The front of a small cleaning robot runs on one roller in a swivelling plastic cup. This part is the roller's axle. Sizes are from the cup's mid-plane.

1. The nylon roller is 12 mm wide, with a 2.15 mm bore, and turns freely on it.
2. The acetal cup has a 1.97 mm hole in each cheek, beginning 6.5 mm from the mid-plane. On the entry side it ends at a face 8.8 mm out, which is reached from outside through a 3.8 mm hole; the far cheek ends at 8.9 mm.
3. The axle goes in from one side, must stop at the right depth and must not turn or work out.
4. Load: up to 15 N on the roller.
5. Damp floors, dust and hair.
6. Needed: 60,000 a year.

The holes call for a 2 mm pin: tight in the cup by 0.03 mm, free in the roller by 0.15 mm. At 15 N, spread over the roller between the cheeks, bending is about 26 N·mm on a section of 0.785 mm³, or 33 MPa. Plain low-carbon steel does that easily.

A head sets the depth, so I have the pin cold headed from wire. The head is 3.4 mm across and 1 mm thick, passes through the 3.8 mm hole and stops against the cheek. It takes 2.7 mm of wire, less than one and a half diameters, so a single blow forms it.

Under the head the shank is 17.6 mm long and ends 8.8 mm past the mid-plane, with 2.3 mm in each cheek. A knurl below the head bites into the acetal and stops it turning. A plain shank would hold by its 0.03 mm of tightness alone, and acetal creeps and loses that grip. So I have a straight knurl rolled on, 2 mm long from the head and 2.1 mm over its crests, with 18 grooves 0.14 mm deep. That bites 0.065 mm a side into the 1.97 mm hole and ends inside the cheek, clear of the roller. A small taper at the tip helps the pin find the far hole. Nickel plating keeps rust off.

The part in FreeCAD (millimetres):

```python
"""Roller pin. z = 0 is the underside of the head, 8.8 from the cup's mid-plane; the shank runs down to z = -17.6. A straight knurl is rolled on its first 2 mm under the head."""

import FreeCAD as App
import Part
from FreeCAD import Vector

PIN = 2
ROLLER_PIN_L, PIN_HEAD_D, PIN_HEAD_T = 17.6, 3.4, 1
KNURL_D, KNURL_L = 2.1, 2  # over its crests; it ends inside the cheek


def spin(section):
    """Revolves a section (radius, height) about z; the seam lies towards +x."""
    points = [Vector(r, 0, z) for r, z in section]
    face = Part.Face(Part.makePolygon(points + points[:1]))
    return face.revolve(Vector(0, 0, 0), Vector(0, 0, 1), 360)


def roller_pin_section():
    r, knurl, head = PIN / 2, KNURL_D / 2, PIN_HEAD_D / 2
    return [(0, -ROLLER_PIN_L), (r - 0.2, -ROLLER_PIN_L), (r, 0.4 - ROLLER_PIN_L), (r, -KNURL_L), (knurl, -KNURL_L), (knurl, 0), (head, 0), (head, PIN_HEAD_T - 0.3), (head - 0.3, PIN_HEAD_T), (0, PIN_HEAD_T)]


pin = spin(roller_pin_section())

# the knurl's grooves, 0.14 deep
groove = Part.makeBox(0.2, 0.2, KNURL_L, Vector(-0.1, -0.1, -KNURL_L))
groove.rotate(Vector(0, 0, 0), Vector(0, 0, 1), 45)
groove.translate(Vector(KNURL_D / 2, 0, 0))
grooves = [groove.rotated(Vector(0, 0, 0), Vector(0, 0, 1), i * 360 / 18) for i in range(18)]
pin = pin.cut(grooves).removeSplitter()

result = pin
Part.show(result)
```
